- The outer joint of a robot hand's thumb has a pivot but must stay rigid. This part stops it turning.
- It crosses the joint parallel to the pivot, 4.3 mm from the pivot's axis. All holes are made to suit it.
- From outside to inside it meets the thumb tip's two nylon lugs, each about 1.5 mm thick and 15.5 mm over their outer faces, then two nylon cheeks of the inner link, each about 3.3 mm thick, then an acetal hub 4.4 mm wide that is fixed to the tip and whose hole is 0.1 mm wider than the pin.
- 19.6 N presses on the thumb's pad, 28 mm from the pivot.
- It must not work loose, and a workshop must be able to drive it out. Indoors, sometimes damp under a glove.
- 400 a year.

The pad's force turns the joint with 19.6 N x 28 mm = 0.55 N m. At 4.3 mm from the pivot that is about 127 N on the pin.

The nylon decides the diameter. The two cheeks offer 6.6 mm of length together, so a 2.5 mm pin presses on them with about 8 MPa, which nylon can hold for years. The lugs are thinner: 1.4 mm of each bears on the pin, and until the hub's play is taken up they carry the 127 N alone, at 18 MPa. Under a long grip damp nylon creeps at that, by some hundredths of a millimetre, until the hub bears too; lugs and hub then offer 7.2 mm together and see about 7 MPa. The pin itself sees only 13 MPa in double shear. While the lugs alone hold it, half the force bends it over the 3 mm from cheek to lug, middle to middle, with 124 MPa; drawn brass yields above 170 MPa, so it doesn't need steel. Free-cutting brass doesn't rust in a damp glove and parts cleanly from drawn rod.

It is 16 mm long, so that nearly the full thickness of both lugs bears on it and only the chamfers stand out. The chamfers are 0.3 mm and start the pin in its holes. The lugs' holes are reamed only 0.02 mm under the pin's size, and their nylon can creep by more than that, so a plain pin could work loose. The +z end therefore has a straight knurl, 1.2 mm long behind its chamfer and 2.58 mm over its eight ribs, which bite 0.05 mm deep in the lug. The plain end goes in first, and a punch on it drives the pin out.

CAD program (OpenSCAD, mm):

```openscad
// Lock pin.

$fn = 96;

LEAD_IN = 0.3;
LOCK_PIN_D = 2.5;
FORK_W = 16;
// at the +z end, to grip in the lug
KNURL_L = 1.2;
KNURL_RISE = 0.04;
KNURL_RIBS = 8;

// A shaft about z, both ends chamfered.
module shaft(d, from, to, lead_in = LEAD_IN) {
    r = d / 2;
    rotate_extrude()
        polygon([
            [0, from],
            [r - lead_in, from],
            [r, from + lead_in],
            [r, to - lead_in],
            [r - lead_in, to],
            [0, to]
        ]);
}

module knurl() {
    linear_extrude(height = KNURL_L)
        polygon([
            for (k = [0 : 2 * KNURL_RIBS - 1])
                let (
                    r = LOCK_PIN_D / 2 + (k % 2 == 0 ? 1 : -1) * KNURL_RISE,
                    angle = k * 180 / KNURL_RIBS
                )
                [r * cos(angle), r * sin(angle)]
        ]);
}

union() {
    shaft(LOCK_PIN_D, -FORK_W / 2, FORK_W / 2);
    translate([0, 0, FORK_W / 2 - LEAD_IN - KNURL_L])
        knurl();
}
```
